Foot of a brake stand on a conveyor beam, 40 a year.

A steel column, 25 along the beam and 40 across, is welded upright on the middle of the foot. The beam is a steel tube with an 8 mm wall, which can be tapped M8 on its centre line. Two plastic chain guides run along the beam's top, one on each side of that line, with their faces 50 apart; the foot has to lie between them. Along the beam there are 100 mm free to either side of the column's centre.

At its worst the brake lifts the stand with 630 N, tips it along the beam with 250 N m and across the beam with 115 N m. The stand must come off for service.

The guides leave 50 mm, so the foot is 46 wide. That narrow width governs. Tipping across the beam, it heels on an edge 23 from the centre line: 115 N m / 23 mm = 5.0 kN there, and the bolts hold that and the 630 N lift, about 2.8 kN each. Tipping along the beam adds some 2.6 kN to one of them.

Two M8 go through 9 mm holes at 42 either side of the column's centre, with room for a spanner between head and column. The foot is 110 long, to spread the 250 N m.

Thickness follows from bending at the column's face. The harder-pulled bolt gives 5.4 kN x 29.5 mm = 159 N m on a 46 mm wide section. In 10 mm plate that is some 210 MPa, under S235's yield with little to spare; in 8 mm it would be over 320.

Weldable plate, laser-cut, with two drilled holes: nothing more is needed.

CAD program (build123d, mm):

```python
"""Brake base."""

from build123d import *

RIGHT = (1, 0, 0)
REAR = (0, 1, 0)
UP = (0, 0, 1)
CUT = Mode.SUBTRACT
CLEAR = {4: 4.5, 5: 5.5, 6: 6.6, 8: 9, 10: 11, 12: 13.5}  # ISO 273 clearance holes
BASE_W = 46
BASE_T = 10
COLUMN_SCREWS = (-42, 42)


def block(x0, x1, y0, y1, z0, z1, mode=Mode.ADD):
    with Locations(((x0 + x1) / 2, (y0 + y1) / 2, (z0 + z1) / 2)):
        Box(abs(x1 - x0), abs(y1 - y0), abs(z1 - z0), mode=mode)


def seat(point, way):
    """A place whose z points that way; its x stays along the machine where it can."""
    return Plane(point, x_dir=REAR if way[0] else RIGHT, z_dir=way).location


def seats(points, way):
    return [seat(point, way) for point in points]


def bosses(points, way, d, length, mode=Mode.ADD):
    if points:
        with Locations(*seats(points, way)):
            Cylinder(d / 2, length, align=(Align.CENTER, Align.CENTER, Align.MIN), mode=mode)


def drill(points, way, d, depth):
    bosses(points, way, d, depth, CUT)


with BuildPart() as part:
    block(-55, 55, -BASE_W / 2, BASE_W / 2, 0, BASE_T)
    drill([(x, 0, 0) for x in COLUMN_SCREWS], UP, CLEAR[8], BASE_T)

result = part.part
```
